A hinged wheel cover on a saw is held shut by a spring hook. The hook needs something fixed on the frame to grip.

Datum: x outward from the end of the frame's 15 mm plate; s up from the hook's centre line; depth backward from the plate's front face.

- The plate's corner is cut off, from x = 0, s = 18 to x = -76, s = -65. The catch is fixed to this slanted edge.
- The cover's end wall has its outside at x = 27. Its rear edge is 7 mm in front of the plate's front face.
- The hook is 13.8 mm wide. Its lip grips a rear face at depth 9 and reaches in to x = 29; its arm passes at x = 33.5.
- Allow a 200 N pull forward by hand on the shut cover.
- Coolant mist; 300 a year.

The hook's lip has to find a square edge beyond the cover, so the catch is a flat tongue reaching out past the cover's wall. It is laser-cut from 8 mm S235 and welded on edge-to-edge.

Its root follows the slant of the plate's corner, so it seats without a gap for the weld and points straight out. Turned over it would seat as well, but point almost straight down, which the welder sees at once. Lying at depths of 1 to 9 mm, it falls within the plate's 15 mm edge, with its rear face where the lip grips and its front face 8 mm behind the cover.

The tip is at x = 33. That gives the lip 4 mm of hold and leaves 0.5 mm to the hook's arm. A width of 16 mm covers the 13.8 mm hook with a little to spare on each side.

A 200 N pull, about 48 mm from the middle of the root, makes 9.6 N m. Over 16 x 8 mm that is 56 N/mm².

The part in OpenSCAD (millimetres):

```openscad
// Right latch catch. From the plate's slanted corner outward, about the plate's end and the latch's middle; z = 0 is the middle of its thickness, at depth 5, and z points forward

$fn = 96;

PLATE_KNEE = -160;
PLATE_LOW = -243;
RIGHT_END = 800;
CORNER = 76;
LUG_T = 8;
LATCH_S = -178;
RIGHT_COVER = [372, 827];

reach = RIGHT_COVER[1] - RIGHT_END;

function edge(s) = [-CORNER * (PLATE_KNEE - LATCH_S - s) / (PLATE_KNEE - PLATE_LOW), s];

module catch() {
    translate([0, 0, -LUG_T / 2])
        linear_extrude(height = LUG_T)
            polygon([edge(-8), [reach + 6, -8], [reach + 6, 8], edge(8)]);
}

catch();
```
